- Carries a swinging stop plate on a robot's base and keeps it from lifting off.
- The plate is 20 mm thick with a 25.1 mm bore, and must swing freely by hand.
- Datum: the base's milled face, on which both bush and plate stand.
- An M12 cap screw, head 18 mm, passes through the bush into the base and clamps it with about 70 kN.
- Sideways load from the plate: about 2 kN when the stop is hit.
- Slow, rare movement in a dusty hall, without regular greasing.
- Yearly need: 300.

The screw must be fully tight while the plate stays loose, so the bush takes the clamping force and the plate turns round it. Its body is 20.3 mm long against a 20 mm plate, which leaves 0.3 mm of lift. At 25 mm outside it has 0.1 mm of play in the plate's bore.

A 13 mm hole clears the screw. The ring between 13 and 25 mm has 358 mm², so 70 kN gives about 200 MPa. Under the screw's head it is far more: the head bears out to about 17.2 mm, and the bore's 0.5 mm chamfer opens its mouth to 14 mm, so 78 mm² carry about 890 MPa. That rules out a soft bush, and plain C45 too: it bears about 700 MPa, so the head would sink in and the screw lose its tension. So the bush is of C45 hardened and tempered to 35 to 40 HRC, which bears over 1000 MPa. The 2 kN from the side is minor beside it.

The collar is 40 mm across, so it overlaps the plate by about 7 mm all round, and 2.7 mm thick. Everything is round and concentric, so the bush is turned and bored from bar. It is finish-turned after hardening, which carbide tools still manage at 40 HRC, so that scale and distortion don't use up the 0.1 mm of play.

The model, in CadQuery:

```python
"""Dog bush."""

import cadquery as cq

LEAD = 0.5
DOG_T = 20

# C45, hardened and tempered to 35 to 40 HRC: the screw's head presses on it with 890 MPa
shank = (
    cq.Workplane("XY")
    .circle(25 / 2)
    .extrude(DOG_T + 0.3)
    .faces("<Z")
    .edges()
    .chamfer(LEAD)
)
collar = (
    cq.Workplane("XY", origin=(0, 0, DOG_T + 0.3))
    .circle(40 / 2)
    .extrude(3 - 0.3)
    .edges("%CIRCLE")
    .chamfer(LEAD)
)

result = (
    shank.union(collar)
    .faces(">Z")
    .workplane(origin=(0, 0, DOG_T + 3))
    .hole(13)
    .faces("<Z or >Z")
    .edges(cq.selectors.RadiusNthSelector(0))
    .chamfer(LEAD)
)
```
